- Needed: 100 a year, two for each aircraft.
- Job: join the upper and lower wing skins near the trailing edge, so that the wing resists twist.
- Datum: x outboard from the aircraft's centre plane, y aft from its nose.
- The rear ends of the ribs are at y 935; the trailing edge is straight, at y 953.
- Clear height between the 0.8 mm wooden skins: about 6.2 mm at y 935, falling to 1.9 mm at y 948. It hardly changes along the span.
- Along the span there is room from the pod's side, about x 104, to the aileron's opening at x 878.7.
- The wing twists under about 6 N m. It stands in the sun and must stay light, since it lies behind the balance point.

The gap is a long, even wedge, so the cheapest answer is a constant section sawn from bevelled strip. Spruce is light, and it moves with the wooden skins when the wing heats up.

The strip is 764 mm long, from x 114 to 878. It starts 0.1 mm behind the ribs and is 12.9 mm deep. Its height falls from 5.8 to 1.6 mm, which leaves a bond line of about 0.1 to 0.2 mm under each skin.

I stop it at y 948 instead of running it to the trailing edge. A feather edge would break in sawing, and glue can fill the narrow gap between the skins over the last 5 mm. The bond width of nearly 13 mm on each skin closes the wing's box, and needs no fasteners.

CAD program (CadQuery, mm):

```python
"""Trailing strip.

In the finished solid x runs aft from the ribs' rear ends (the brief's y 935), y up from the wing's chord plane, and z along the span from the strip's middle (the brief's x 496).
The constants and the wing's functions keep the brief's x and y.
"""

import math
import cadquery as cq

GLUE = 0.15  # bond line under a skin
WING = dict(span=1506, nose=(513, 611), tail=(953, 953), thick=0.145, camber=0.03, edge=0.9)  # edge: half the trailing edge
WING_T = 0.8
RIB_END_Y = 935
TRAILING_X, TRAILING_Y = (114, 878), (RIB_END_Y + 0.1, 948)  # a spruce wedge closes the trailing edge inboard of the aileron


def solve(rising, low, high):
    """Where a rising function passes zero."""
    for _ in range(26):
        mid = (low + high) / 2
        low, high = (low, mid) if rising(mid) > 0 else (mid, high)
    return mid


def chord(panel, x):
    return [a + (b - a) * x / panel["span"] for a, b in (panel["nose"], panel["tail"])]


def foil(panel, x, u, inset=0, flare=0, fat=0):
    """A point of the NACA four-digit section at span x: u runs from -1 (lower trailing edge) over the nose to 1."""
    nose, tail = chord(panel, x)

    def raw(u):
        s, c = u * u, tail - nose
        half = 5 * (panel["thick"] * c + fat) * (0.2969 * abs(u) - 0.126 * s - 0.3516 * s ** 2 + 0.2843 * s ** 3 - 0.1036 * s ** 4)
        mean = panel["camber"] * c * ((0.8 * s - s * s) / 0.16 if s < 0.4 else (0.2 + 0.8 * s - s * s) / 0.36)
        return cq.Vector(x, nose + c * s - flare * (1 - s) ** 3, mean + math.copysign(1, u) * (half + panel["edge"] * s))
    along = (raw(u + 1e-4) - raw(u - 1e-4)).normalized()
    return raw(u) + cq.Vector(0, along.z, -along.y) * inset


def foil_u(panel, x, y, side, inset=0):
    return side * solve(lambda u: foil(panel, x, side * u, inset).y - y, 0, 1)


def foil_z(panel, x, y, side, inset=0):
    return foil(panel, x, foil_u(panel, x, y, side, inset), inset).z


TRAILING_L = TRAILING_X[1] - TRAILING_X[0]
TRAILING_SECTION = [(y - RIB_END_Y, round(foil_z(WING, TRAILING_X[1], y, side, WING_T + GLUE), 1)) for side in (-1, 1) for y in TRAILING_Y[::-side]]

strip = cq.Workplane("XY").polyline(TRAILING_SECTION).close().extrude(TRAILING_L / 2, both=True)

result = strip
```
